- Job: the thigh of a powered leg, from knee to hip. 20 a year.
- Datum: knee axis; x up the link, z outward along the axis.
- Knee end: a 47 × 7 mm bearing starts at z 14, going outward. Inside turn a wheel of 112 mm and, at x 72, a 40 mm pinion, between z −14 and 14.
- Gearbox on the face at z 26: 42 mm pilot at x 72, four M5 on 62 mm.
- Lid at z −14: M5 at (57, ±31) and (93, ±29), 4 mm dowels at (72, ±32).
- Hip end: axis at x 380. It lies between a wheel's face at z 3 and a wall at z 14. Axle pilot 38 mm, eight M6 on 70 mm.
- Between them: a 180 × 42 mm circuit board that needs cooling, with cables entering from the side at x 190 to 232.
- End stops: 8 mm pins, 30 mm from each joint's axis. The knee's stands in the shank, reaches z 19 and swings 56° to each side of −x. The hip's is pressed into this link, 45° to one side of −x on a left leg and to the other on a right one.
- Knee resolver: 37 mm pilot on the knee axis, in the face at z 26. Its clamp takes two M3 at (0, ±28.5).
- Covers and cable bracket: M3 at (25, ±31) in the face at z 26, and in both side walls at z 16, x 150, 242, 258 and 290.
- Loads: 170 N m about the joint axes, 61 N m sideways.

The link must house a gear stage, carry two moments and hold a board. I mill it from 7075 plate as a channel 54 mm wide and 39 deep, with 4.5 mm walls. The board lies on ledges inside, with a land under its transistors that leads heat into the metal.

The hip end thins to a tongue of 10 mm, from z 3 to 13, which leaves 1 mm to the wall. Sideways load is worst through the screw holes beside the axle seat, where 41 mm of width remains: 61,000 / (41 × 10² / 6) = about 90 MPa. The tongue runs into the channel through 8 mm radii on both faces.

The cable notch cuts both walls down to 23 mm. There 170 N m gives about 31 MPa and the sideways moment about 54, so its corners get the same 8 mm radius. A ball mill cuts both.

The part in CadQuery (millimetres):

```python
"""Thigh link."""

import math
import cadquery as cq

THIGH = 380
KNEE_RANGE = (5, 115)
PITCH = {3: 0.5, 4: 0.7, 5: 0.8, 6: 1, 8: 1.25, 10: 1.5}
THREAD_DEPTH = {3: 6, 4: 9, 5: 13, 6: 14, 8: 18}
LEAD_IN = 0.5
LINK_HALF, HEAD_HALF, TONGUE_R = 27, 37, 42
FORK = 14  # half the gap between a link's wall and its lid
LINK_IN, LINK_OUT = -13, 26
TONGUE_IN, TONGUE_OUT, RELIEF_R, ROOT_R = 3, 13, 67, 8  # the tongue runs into the link through a root radius on both faces
LEAD_WAY = 14  # half width of the trough for the knee motor's leads
POCKET_HALF, POCKET_FLOOR, LEDGE = 22.5, -10, -6  # board pocket
THIGH_POCKET = (116, 306)
THIGH_BOARD = 211
HEAD_TOP = 103
THIGH_COVER_SCREWS = (150, 290)
COVER_SCREW_Z = 16
CABLE_NOTCH, NOTCH_FLOOR, CABLE_BRACKET_SCREWS = (190, 232), 10, (242, 258)
COOLING_LAND = (20, 41)  # from the board's middle
PAD_GAP = 1.2
MODULE = 2
WHEEL_TEETH = 54
PINION_TEETH = 18
CENTRES = MODULE * (WHEEL_TEETH + PINION_TEETH) / 2
WHEEL_PCD, WHEEL_SCREWS = 70, 8
HIP_WHEEL_TURN = 22.5
HIP_STOP = 45
WHEEL_ROOM, PINION_ROOM = 58, 22.5
AXLE_BEARING = (35, 47, 7)  # 61807
AXLE_SEAT = 38
LID_SCREWS = [(x, k * y) for x, y in ((57, 31), (93, 29)) for k in (1, -1)]
LID_DOWELS = [(CENTRES, 32), (CENTRES, -32)]
STOP_R = 30
STOP_PIN = 8
STOP_SLOT = 8.5
SHORT_STOP = 16
RESOLVER_PILOT = 37
CLAMP_SCREWS = [(0, 28.5), (0, -28.5)]
LARGE = dict(pilot=42, pcd=62)
DOME_SCREWS = [(25, 31), (25, -31)]
SERVO_HOLES = [(x, y) for x in (-85, 85) for y in (-16, 16)]


def polar(r, angle, x=0, y=0):
    return x + r * math.cos(math.radians(angle)), y + r * math.sin(math.radians(angle))


def bolt_circle(d, count, first=0, x=0, y=0):
    return [polar(d / 2, first + k * 360 / count, x, y) for k in range(count)]


def slab(x0, x1, half, z0, z1, r=0):
    """A block symmetric about the link's axis, with its upright edges rounded."""
    block = cq.Workplane("XY", origin=((x0 + x1) / 2, 0, z0)).rect(x1 - x0, 2 * half).extrude(z1 - z0)
    return block.edges("|Z").fillet(r) if r else block


def holes(spots, d, z, depth):
    """Plain holes from the face at z; a negative depth goes down."""
    return cq.Workplane("XY", origin=(0, 0, z)).pushPoints(spots).circle(d / 2).extrude(depth)


def seat(x, d, z, depth):
    """A bore with a 90 degree lead-in."""
    way = math.copysign(1, depth)
    lead_in = cq.Solid.makeCone(d / 2 + LEAD_IN, d / 2, LEAD_IN, cq.Vector(x, 0, z), cq.Vector(0, 0, way))
    return holes([(x, 0)], d, z, depth).union(cq.Workplane(obj=lead_in))


def tap_drill(size):
    return round(size - PITCH[size] + 0.01, 1)


def tapped(spots, size, z, way):
    """Blind threads, drilled three pitches deeper."""
    thread = holes(spots, size, z, way * THREAD_DEPTH[size])
    return thread.union(holes(spots, tap_drill(size), z, way * (THREAD_DEPTH[size] + 3 * PITCH[size])))


def stop_slot(r, middle, swing, z0, z1):
    """The slot in which a stop pin at radius r swings so far to each side."""
    half = swing - math.degrees((STOP_SLOT - STOP_PIN) / 2 / r)
    w, a, b = STOP_SLOT / 2, middle - half, middle + half
    return (
        cq.Workplane("XY", origin=(0, 0, z0))
        .moveTo(*polar(r + w, a))
        .threePointArc(polar(r + w, middle), polar(r + w, b))
        .threePointArc(polar(w, b + 90, *polar(r, b)), polar(r - w, b))
        .threePointArc(polar(r - w, middle), polar(r - w, a))
        .threePointArc(polar(w, a - 90, *polar(r, a)), polar(r + w, a))
        .close()
        .extrude(z1 - z0)
    )


def stop_swing(travel):
    """The stop pin of a driven joint meets its slot's end just past the controller's range."""
    return (travel[1] - travel[0]) / 2 + 1


# outline of the link
lug = [(CENTRES + x, -HEAD_HALF - proud) for x, proud in ((-12, 0), (-7, 3), (7, 3), (12, 0))]  # round the lid's dowel
neck = THIGH - math.sqrt(TONGUE_R**2 - LINK_HALF**2)
side = [
    (0, -HEAD_HALF),
    *lug,
    (HEAD_TOP, -HEAD_HALF),
    (HEAD_TOP + 2 * (HEAD_HALF - LINK_HALF), -LINK_HALF),
    (neck, -LINK_HALF),
]
link = (
    cq.Workplane("XY", origin=(0, 0, -FORK))
    .polyline(side)
    .threePointArc((THIGH + TONGUE_R, 0), (neck, LINK_HALF))
    .polyline([(x, -y) for x, y in side[-2::-1]], includeCurrent=True)
    .threePointArc((-HEAD_HALF, 0), (0, -HEAD_HALF))
    .close()
    .extrude(LINK_OUT + FORK)
)
link = link.edges("|Z").filter(lambda e: CENTRES - 13 < e.Center().x < CENTRES + 13).fillet(6)
link = link.edges("|Z").filter(lambda e: HEAD_TOP - 1 < e.Center().x < neck + 1).fillet(12)
link = link.cut(slab(HEAD_TOP, THIGH, 50, -FORK, LINK_IN))

# what the gear head leaves free for wheel and pinion; the two horns that remain carry the lid
link = (
    link.cut(holes([(0, 0)], 2 * WHEEL_ROOM, -FORK, 2 * FORK))
    .cut(slab(0, 50, 40, -FORK, FORK))  # blunts the horns that stand free
    .cut(holes([(CENTRES, 0)], 2 * PINION_ROOM, -FORK, 2 * FORK))
)

# the seats of the knee drive
_, outside, width = AXLE_BEARING
wall = LINK_OUT - FORK
link = (
    link.cut(seat(0, outside, FORK, width))
    .cut(holes([(0, 0)], outside - 4, FORK, width + 0.5))
    .cut(seat(0, RESOLVER_PILOT, LINK_OUT, -wall))
    .cut(seat(CENTRES, LARGE["pilot"], LINK_OUT, -wall))  # the pinion passes through it
    .cut(tapped(bolt_circle(LARGE["pcd"], 4, 45, CENTRES), 5, LINK_OUT, -1))
    .cut(holes(CLAMP_SCREWS + DOME_SCREWS, 3, LINK_OUT, -wall))
    .cut(tapped(LID_SCREWS, 5, -FORK, 1))
    .cut(holes(LID_DOWELS, 4, -FORK, 10))
    .cut(stop_slot(STOP_R, 180, stop_swing(KNEE_RANGE), FORK, TONGUE_IN + SHORT_STOP + 0.5))
)

# the link's upper end, which carries the wheel and the axle
thick = TONGUE_OUT - TONGUE_IN
below = holes([(THIGH, 0)], 2 * RELIEF_R, TONGUE_IN, -LINK_OUT).faces(">Z").edges().fillet(ROOT_R)
above = holes([(THIGH, 0)], 2 * RELIEF_R, TONGUE_OUT, LINK_OUT).faces("<Z").edges().fillet(ROOT_R)
# two holes for the stop pin, which goes into the one for its side
stop_spots = [polar(STOP_R, 180 + k * HIP_STOP, THIGH) for k in (1, -1)]
link = (
    link.cut(below)
    .cut(above)
    .cut(seat(THIGH, AXLE_SEAT, TONGUE_IN, thick))
    .cut(holes(bolt_circle(WHEEL_PCD, WHEEL_SCREWS, HIP_WHEEL_TURN, THIGH), 6, TONGUE_IN, thick))
    .cut(holes(stop_spots, STOP_PIN, TONGUE_IN, thick))
)

# the channel of the link: two ledges for the servo board, and a land under its transistors
free = SERVO_HOLES[-1][0] - 4
link = (
    link.cut(slab(*THIGH_POCKET, POCKET_HALF, LEDGE, LINK_OUT, 8))
    .cut(slab(THIGH_BOARD - free, THIGH_BOARD + free, POCKET_HALF, LEDGE - PAD_GAP, LEDGE, 8))
    .cut(slab(THIGH_BOARD - free - 12, THIGH_BOARD + free + 12, 11, LEDGE - PAD_GAP, LEDGE, 8))  # keeps the ledges off the tracks
    .cut(slab(THIGH_BOARD - free, THIGH_BOARD + COOLING_LAND[0], POCKET_HALF, POCKET_FLOOR, LEDGE, 8))
    .cut(slab(THIGH_BOARD + COOLING_LAND[1], THIGH_BOARD + free, POCKET_HALF, POCKET_FLOOR, LEDGE, 8))
    .cut(holes([(THIGH_BOARD + x, y) for x, y in SERVO_HOLES], 3, LEDGE, LINK_IN - LEDGE))
)

# the cables' way through both walls of the thigh
notch = slab(*CABLE_NOTCH, LINK_HALF, NOTCH_FLOOR, LINK_OUT).edges("|Y").edges("<Z").fillet(ROOT_R)
link = link.cut(notch)
link = link.cut(slab(THIGH_POCKET[1] - 10, THIGH, LEAD_WAY, TONGUE_OUT + ROOT_R, LINK_OUT))

# cover and cable bracket screws, through both walls
wall_screws = (
    cq.Workplane("XZ")
    .pushPoints([(x, COVER_SCREW_Z) for x in THIGH_COVER_SCREWS + CABLE_BRACKET_SCREWS])
    .circle(3 / 2)
    .extrude(LINK_HALF, both=True)
)
link = link.cut(wall_screws)

result = link
```
